The last element of a resistor bank sits at the rear of its cabinet, and the earth terminal at the front. A conductor under the bank joins them and carries 10 A during a fault.

From the element's M6 bolt, at its seat (x right, y rear, z up):
- This seat faces the rear. The element's terminal ear ends 8 mm below the bolt.
- The terminal's seat faces the front, 644.9 mm further forward, with an M6 thread 18.5 mm higher.
- Near the terminal the conductor passes between a porcelain post, at x +13 mm, and the earth lead, at x -16 mm.
- Steel bands of other elements, up to 370 V away in potential, hang to 11.8 mm above the bolt. Keep 25 mm from them.
- The earthed floor is 73 mm below; keep 40 mm from it.
- Bolt heights may vary by 2 mm.
- It carries no load but its own weight. Yearly need: 300.

The two seats face away from each other, 644.9 mm apart, so the bar is a long U that lies on both from outside. It is laser-cut from 1.52 mm stainless strip, brushed, and folded once at each end.

The long run lies 21 mm below the element's bolt. There it clears the ear by 12 mm and the other elements' bands by 32 mm. It hangs 51 mm above the floor. As a simple beam it would sag by about 5 mm under its own weight, which still leaves 46 mm.

The strip is 20 mm wide. It passes the porcelain with 3 mm to spare and the earth lead with about 6 mm. At a slot 13 mm of width remains, or 19.8 mm², and carries 0.5 A/mm². The whole bar loses under 2 W (727/30.4 × 0.72 × 10⁻³ × 10²), so copper isn't needed.

Both slots are upright, 10 x 7 mm, and give an M6 bolt 2 mm each way in height.

The model, in build123d:

```python
"""Ground bar. The origin is at the element's bolt, on its seat; x points right, y down and z to the rear."""

from math import atan2, degrees
from build123d import *

LIGHT = 1.52
BEND_R = 2.5
CLEAR = {3: 3.2, 6: 7, 10: 11, 12: 13.5}  # hole for each bolt size
HEX = {6: (10, 4, 5.2), 10: (16, 6.4, 8.4), 12: (18, 7.5, 10.8)}  # flats, head, nut
WASHER = {6: (6.4, 12, 1.6), 10: (10.5, 20, 2), 12: (13, 24, 2.5)}
WELD_NUT = (10, 10, 5)
THIN_NUT = 5
MICA_T = 1
FLOOR_Z = 254
RAIL_YS = (-130, 245)
POST_H = 76
INSERT_T = 3
POST_TOP = FLOOR_Z + POST_H + 2 * INSERT_T
COLUMNS, TIERS, PITCH, TIER_PITCH = 5, 3, 128, 146
CORE_L = 576
TURNS = 75
LEAD = 7
BAND_T = 1.21
BAND_LAND = 8
EAR_GAP = 5
EAR_W = 20
EAR_BOLT = 53
BAND_Z = (TURNS / 2 - 1) * LEAD
LINK_Z, LINK_RISE, LINK_SLOT = BAND_Z + BAND_LAND + EAR_W / 2, EAR_GAP / 2 + BAND_T + WELD_NUT[2], (10, CLEAR[6])
END_L = 34
ROD_SPRING = (2.5, 16, 37, 26)  # 275 N cold, 170 N when the hot rod has outgrown the ceramics by 3.6
STACK = CORE_L / 2 + END_L + MICA_T + WASHER[10][2]
TAKE_UP = 6  # free thread behind the spring's nut, for a core's length as fired
FRAME_X = STACK + (HEX[10][2] + ROD_SPRING[3] + 2 * THIN_NUT + TAKE_UP) / 2
FRAME_H = 380
BANK_X, BANK_Y, BANK_Z = FRAME_X - HEX[10][2] - STACK, sum(RAIL_YS) / 2, POST_TOP + FRAME_H / 2
SERIES = [(-1, TIERS - 1), *[(c, t) for t in reversed(range(TIERS)) for c in range(COLUMNS)[::(-1)**t]], (COLUMNS - 1, -1)]
BAR_STEP = 21
BLOCK_W = 25.4
BLOCK_H = 19.05
BLOCK_TAP_X = 45
GROUND_X = BANK_X + LINK_Z + BLOCK_TAP_X
GROUND_Y = -310
CUT = Mode.SUBTRACT


def strip(line, width=EAR_W, t=LIGHT, radius=BEND_R):
    """A bent strip whose middle runs through these (y, z)."""
    with BuildPart() as p:
        with BuildSketch(Plane.YZ):
            with BuildLine():
                FilletPolyline(*line, radius=radius + t / 2)
            trace(line_width=t)
        extrude(amount=width / 2, both=True)
    return p.part


def ground_line():
    bolt = (BAR_SEATS[1].inverse() * BAR_BOLT * Pos(Z=-LIGHT / 2)).position
    return [(-EAR_W / 2, LIGHT / 2), (BAR_STEP, LIGHT / 2), (BAR_STEP, bolt.Z), (bolt.Y - EAR_W / 2, bolt.Z)]


HALF_TURN = Rot(Z=180)
BANK = Pos(0, BANK_Y, BANK_Z) * Location(Plane.YZ)
CELLS = [BANK * Pos((c - (COLUMNS - 1) / 2) * PITCH, (t - (TIERS - 1) / 2) * TIER_PITCH, BANK_X) for c, t in SERIES]
ELEMENTS = CELLS[1:-1]


def facing(k, other):
    """Element k with x toward its neighbour in the series, and z toward the end where they are linked."""
    angle = degrees(atan2(SERIES[other][1] - SERIES[k][1], SERIES[other][0] - SERIES[k][0]))
    return CELLS[k] * Rot(Z=angle) * Rot(X=180 * max(k, other))


PAIRS = [(k, k + step * (-1)**k) for k in range(1, len(ELEMENTS) + 1) for step in (-1, 1)]
EARS = [facing(k, other) * Pos(EAR_BOLT, 0, LINK_Z) * Rot(X=90 * (k - other)) for k, other in PAIRS]
LINK_SEAT = Pos(Z=LINK_RISE)
NEUTRAL_EAR, GROUND_EAR = 1, len(EARS) - 2
BAR_SEATS = [EARS[k] * LINK_SEAT * Rot(Z=-90) for k in (NEUTRAL_EAR, GROUND_EAR)]
GROUND = Pos(GROUND_X, GROUND_Y, POST_TOP) * HALF_TURN
BAR_BOLT = GROUND * Pos(BLOCK_TAP_X, BLOCK_W / 2 + LIGHT, BLOCK_H / 2) * Rot(X=-90)

line = ground_line()
with BuildPart() as p:
    add(strip(line))
    with BuildSketch(*[Pos(0, y + EAR_W / 2, z) for y, z in (line[0], line[-1])]):
        SlotOverall(*LINK_SLOT, rotation=90)
    extrude(amount=LIGHT, both=True, mode=CUT)

result = p.part
```
